Task: give the sheet guard over a beach cleaner's rotor something to be screwed to at each end.

The guard is 2 mm thick and slopes. Measure along its slope from its lower edge. At each end it has three holes for M6 × 10 screws, at 18, 52 and 86 mm, all 13 mm inside the face of a steel end plate. A front bar, which ends at 34 mm, already takes the first screw. Your piece takes the other two. The guard's flat part ends at about 98 mm; above that it curves away.

Expect thrown stones and people's hands: 200 N at a screw, square to the guard. The guard comes off often for clearing weed, and nobody can reach a nut behind it. Wet sand everywhere. Quantity 120 a year, two per robot.

With no access from behind, the thread has to be in the piece itself. It is a small plate of S235, laser cut, tapped M6 in two places and welded by its long edge to the end plate.

Thread length sets the thickness. At 6 mm it holds six turns of M6, and the 10 mm screw passes right through, so sand is pushed out of the hole instead of packing in it. Strength is no issue: 200 N × 13 mm on a section of 63 × 6 mm gives 7 MPa.

The tab is 26 mm wide, which centres the holes 13 mm from the end plate. It starts at 34 mm, against the front bar, and ends at 97 mm, just before the guard begins to curve. The guard therefore lies flat on it.

CAD program (build123d, mm):

```python
"""Guard tab."""

from functools import cache
from build123d import *

PLATE = 6
END_X = 471
GUARD_SCREWS = (18, 52, 86)
GUARD_SCREW_X = 458
FRONT_BAR = (9, 34)


def circles(points, d, mode=Mode.SUBTRACT):
    with Locations(*points):
        Circle(d / 2, mode=mode)


@cache
def make_guard_tab():
    with BuildPart() as tab:
        with BuildSketch():
            with Locations((0, FRONT_BAR[1])):
                Rectangle(2 * (END_X - GUARD_SCREW_X), GUARD_SCREWS[2] + 11 - FRONT_BAR[1], align=(Align.CENTER, Align.MIN))
            circles([(0, k) for k in GUARD_SCREWS[1:]], 6)
        extrude(amount=-PLATE)
    return tab.part


result = make_guard_tab()
```
